This wheel belongs to a servo gearbox in which a fixed tower stands on the wheel's own axis. z is measured up from the gear floor, in mm.

- The tower is 6.6 across up to z 4.85. A bush flange, 4.5 across, tops it at z 5.15.
- The driving pinion has 15 teeth, module 0.3, shift +0.6. It lies 8.25 away, toothed from z 1.45 to 3.3. Reduction: 2.67.
- Below z 1.55 the space is taken by another wheel and by screw heads.
- From z 3.65 up, a second pinion of radius 2.56 turns on the driving pinion's axis.
- The wheel drives a shaft that runs in the bush. Its ten teeth (module 0.3, shift +0.45) start at z 5.15 and are turned down to 3.5 across as far as z 7.3.
- Torque is up to 0.29 N m, at stall; speed is up to 2,100 rpm, unloaded. Greased.
- 1,500 a year.

The driving teeth end at z 3.3, but those of the shaft to be driven start at z 5.15, above the tower. A flat wheel up there would miss its pinion and hit the second one, which leaves only 5.69 mm of radius. So the wheel is shaped like a hat.

The brim is 1.4 mm thick and carries 40 teeth with -0.6 shift. Its tips reach 6.1 mm and stay below the second pinion. The crown is 8.6 mm outside and 7 mm inside, so it passes the tower by 0.2 mm.

The crown's roof is 2 mm thick. A broached hole in it grips the shaft's ten shortened teeth, 0.02 mm tight. 0.29 N m at 1.55 mm radius is about 19 N per tooth.

It is turned from 16MnCr5, broached, hobbed and case-hardened.

CAD program (build123d, mm):

```python
"""Second wheel. Shaped like a hat: the brim carries the teeth and the crown covers the tower.

z = 0 is the brim's underside, 1.8 above the gear floor.
"""

import math
from typing import NamedTuple
from build123d import *

STANDING = (Align.CENTER, Align.CENTER, Align.MIN)


class Gear(NamedTuple):
    """A 20 degree involute spur gear."""
    module: float
    teeth: int
    shift: float
    backlash: float = 0
    addendum: float = 0.95

    @property
    def pitch_r(self):
        return self.module * self.teeth / 2

    @property
    def tip_r(self):
        return self.pitch_r + self.module * (self.addendum + self.shift)

    @property
    def root_r(self):
        return self.pitch_r - self.module * (1.25 - self.shift)


SECOND_WHEEL = Gear(0.3, 40, -0.6, 0.02)
SECOND_PINION = Gear(0.3, 10, 0.45)
LEAD_IN = 0.3
FINE_LEAD_IN = 0.15
SECOND_FACE = 1.4
CROWN_D = 8.6
CROWN_H = 5.5
CROWN_ROOM_D = 7
CROWN_ROOM_H = 3.5
SECOND_STUB = (3.5, 2.7)
STUB_PRESS = 0.02


def polar(radius, degrees):
    return radius * math.cos(math.radians(degrees)), radius * math.sin(math.radians(degrees))


def half_tooth(gear, radius):
    """Half the angle that a tooth fills at a radius, in degrees."""
    pressure = math.radians(20)
    roll = math.acos(min(gear.pitch_r * math.cos(pressure) / radius, 1))
    thickness = math.pi / 2 + 2 * gear.shift * math.tan(pressure) - gear.backlash / gear.module
    return math.degrees(thickness / gear.teeth + math.tan(pressure) - pressure - math.tan(roll) + roll)


def tooth_gaps(gear, phase=0.0):
    """The gaps between a gear's teeth; a tooth points along +x, or phase pitches past it."""
    radii = [gear.root_r + (gear.tip_r + 0.02 - gear.root_r) * k / 5 for k in range(6)]
    pitch = 360 / gear.teeth
    near = [polar(r, half_tooth(gear, r)) for r in radii]
    far = [polar(r, pitch - half_tooth(gear, r)) for r in radii]
    with BuildSketch(mode=Mode.PRIVATE) as gap:
        with BuildLine():
            Spline(*near)
            Polyline(near[-1], polar(gear.tip_r + 0.5, pitch / 2), far[-1])
            Spline(*far)
            ThreePointArc(far[0], polar(gear.root_r, pitch / 2), near[0])
        make_face()
    return [gap.face().rotate(Axis.Z, pitch * (k + phase)) for k in range(gear.teeth)]


def socket_outline(pinion, stub_d, socket_d):
    """The broached hole that grips a pinion's shortened teeth."""
    tight = pinion._replace(backlash=STUB_PRESS)
    radii = [socket_d / 2 - 0.05, (socket_d + stub_d) / 4, stub_d / 2, stub_d / 2 + 0.1]
    flank = [(r, half_tooth(tight, r)) for r in radii]
    with BuildSketch(mode=Mode.PRIVATE) as socket:
        with PolarLocations(0, pinion.teeth):
            Polygon(*[polar(r, -a) for r, a in flank], *[polar(r, a) for r, a in reversed(flank)], align=None)
        Circle(socket_d / 2)
        Circle((stub_d - STUB_PRESS) / 2, mode=Mode.INTERSECT)
    return socket.sketch


def rim(part, z, radius, x=0.0):
    """The circular edges of a radius at a height."""
    circles = part.edges().filter_by(GeomType.CIRCLE)
    return [e for e in circles if abs(e.radius - radius) < 1e-4 and (e.arc_center - Vector(x, 0, z)).length < 1e-4]


def face_at(part, z):
    """The largest level face at a height."""
    return part.faces().filter_by(Plane.XY).filter_by_position(Axis.Z, z - 1e-4, z + 1e-4).sort_by(SortBy.AREA)[-1]


with BuildPart() as wheel:
    Cylinder(SECOND_WHEEL.tip_r, SECOND_FACE, align=STANDING)
    chamfer(wheel.edges().filter_by(GeomType.CIRCLE), FINE_LEAD_IN)
    extrude(tooth_gaps(SECOND_WHEEL), SECOND_FACE, dir=(0, 0, 1), mode=Mode.SUBTRACT)
    Cylinder(CROWN_D / 2, CROWN_H, align=STANDING)
    chamfer(face_at(wheel, CROWN_H).edges(), LEAD_IN)
    Cylinder(CROWN_ROOM_D / 2, CROWN_ROOM_H, align=STANDING, mode=Mode.SUBTRACT)
    chamfer(rim(wheel, 0, CROWN_ROOM_D / 2), LEAD_IN)
    Hole(SECOND_STUB[1] / 2)
    chamfer(rim(wheel, CROWN_H, SECOND_STUB[1] / 2), FINE_LEAD_IN)
    with BuildSketch():
        add(socket_outline(SECOND_PINION, *SECOND_STUB))
    extrude(amount=CROWN_H, mode=Mode.SUBTRACT)

result = wheel.part
```
